Water leaves a filter bowl through this sliding stem: open when there is no air pressure, shut under pressure, and pushed up by thumb to drain at any time.

Heights from the underside of its fixed housing:
- 5.1 mm guide hole up to 2; 6.8 mm bore up to 9.8; a 45° cone opening to 8.6 mm at 10.7; top at 14.
- A spring, 6.4 mm outside and 5.6 mm inside, stands on the floor at 2 and lifts the stem. It is 7.8 mm long with the drain open.
- An O-ring, 4.5 × 1.5 mm, seals on the cone after 1.3 mm of downward travel, where the stem must stop.

The stem must not leave the housing upwards. A hose of 4 mm bore pushes on below. Air at 1 MPa presses it down with about 40 N. Dirty water; 200,000 a year.

Every feature here is round and the part is small, so it is turned from aluminium bar, which stands up to the water. Only the cross hole is drilled separately.

From the bottom up: three barbs, 5 mm over 4.4 mm, grip the hose. A plain 5 mm length slides in the guide. A step to 5.4 mm lands on the guide's edge after 1.3 mm and takes the 40 N, so the O-ring isn't crushed. A 6.3 mm collar sits on the spring, and above it a groove holds the O-ring under a 7.2 mm head.

Just below the housing a 4 mm groove takes an E-clip, which stops the stem rising. The wall there is 0.75 mm over the bore.

Water passes the O-ring and collar, enters a 2 mm cross hole above the guide and leaves down a 2.5 mm bore through the barb.

The model, in build123d:

```python
"""Drain stem, drawn with the drain open. Heights count from its lower end; the housing's underside is at DRAIN_Z, 8.5 mm up."""

from build123d import *

PORT_Z = 93
REG_BOTTOM = -23
DRAIN_SPRING = dict(wire=0.4, outer=6.4, active_coils=5, free_length=13.6, fitted_length=7.8)  # the drain shuts at 0.05 MPa
BOWL_L = 52.5
BOWL_NECK_H = 5.5
BOWL_BOSS_H = 3.5
DRAIN_HEAD_H = 1.5
DRAIN_NOSE = 3.5
DRAIN_Z = PORT_Z + REG_BOTTOM - BOWL_L - BOWL_NECK_H - DRAIN_NOSE
DRAIN_H = DRAIN_NOSE + BOWL_NECK_H + BOWL_BOSS_H + DRAIN_HEAD_H
DRAIN_FLOOR = 2
DRAIN_STROKE = 1.3
CLIP_GROOVE = 4
CLIP_SLOT = 0.75
BARB_D, BARB_ROOT, BARB_PITCH, BARBS, BARB_BORE = 5, 4.4, 2.2, 3, 2.5  # for hose of 4 mm bore
PIN_STOP, PIN_COLLAR, PIN_GROOVE, PIN_GROOVE_W, PIN_HEAD, PIN_PORT, PIN_PORT_Z = 5.4, 6.3, 4.6, 1.6, 7.2, 2, 15.5
PIN_STOP_Z = DRAIN_Z + DRAIN_FLOOR + DRAIN_STROKE
PIN_COLLAR_Z = DRAIN_Z + DRAIN_FLOOR + DRAIN_SPRING["fitted_length"]
PIN_GROOVE_Z = PIN_COLLAR_Z + 0.8
CUT = Mode.SUBTRACT
FRONT = Plane.XZ


def spin(*corners, on=Plane.XY, mode=Mode.ADD):
    """Revolves an outline of (diameter, height) or (diameter, height, corner radius) about the plane's normal."""
    with BuildSketch(Plane(on.origin, x_dir=on.x_dir, z_dir=-on.y_dir)) as outline:
        Polygon(*[(c[0] / 2, c[1]) for c in corners], align=None)
        for d, z, radius in (c for c in corners if len(c) == 3):
            fillet(outline.vertices().sort_by_distance((d / 2, z, 0))[0], radius)
    revolve(outline.sketch, Axis(on.origin, on.z_dir), mode=mode)


def rod(d, z0, z1, at=(0, 0), on=Plane.XY, taper=0, mode=Mode.ADD):
    """A round of diameter d at height z0 that runs to z1, narrowing by the taper."""
    with BuildSketch(on.offset(z0)) as circle:
        with Locations(at):
            Circle(d / 2)
    extrude(circle.sketch, z1 - z0, taper=taper, mode=mode)


def bore(*sizes, **place):
    rod(*sizes, **place, mode=CUT)


def groove(root, z, width):
    spin((root, z), (3 * root, z), (3 * root, z + width), (root, z + width), mode=CUT)


BARB_OUTLINE = [corner for k in range(BARBS) for corner in ((BARB_ROOT, k * BARB_PITCH), (BARB_D, (k + 1) * BARB_PITCH - 0.8), (BARB_D, (k + 1) * BARB_PITCH - 0.55))]
BARB_OUTLINE += [(BARB_ROOT, BARBS * BARB_PITCH), (BARB_D, BARBS * BARB_PITCH + 0.5)]
PIN_OUTLINE = [(BARB_D, PIN_STOP_Z), (PIN_STOP, PIN_STOP_Z), (PIN_STOP, PIN_COLLAR_Z), (PIN_COLLAR, PIN_COLLAR_Z)]

top, lip = DRAIN_Z + DRAIN_H, PIN_GROOVE_Z + PIN_GROOVE_W
with BuildPart() as stem:
    spin((0, 0), *BARB_OUTLINE, *PIN_OUTLINE, (PIN_COLLAR, PIN_GROOVE_Z), (PIN_GROOVE, PIN_GROOVE_Z), (PIN_GROOVE, lip), (PIN_HEAD, lip), (PIN_HEAD, top), (0, top))
    groove(CLIP_GROOVE, DRAIN_Z - CLIP_SLOT, CLIP_SLOT)
    bore(BARB_BORE, 0, PIN_PORT_Z + 1.5)
    bore(PIN_PORT, -BARB_D, BARB_D, at=(0, PIN_PORT_Z), on=FRONT)

result = stem.part
```
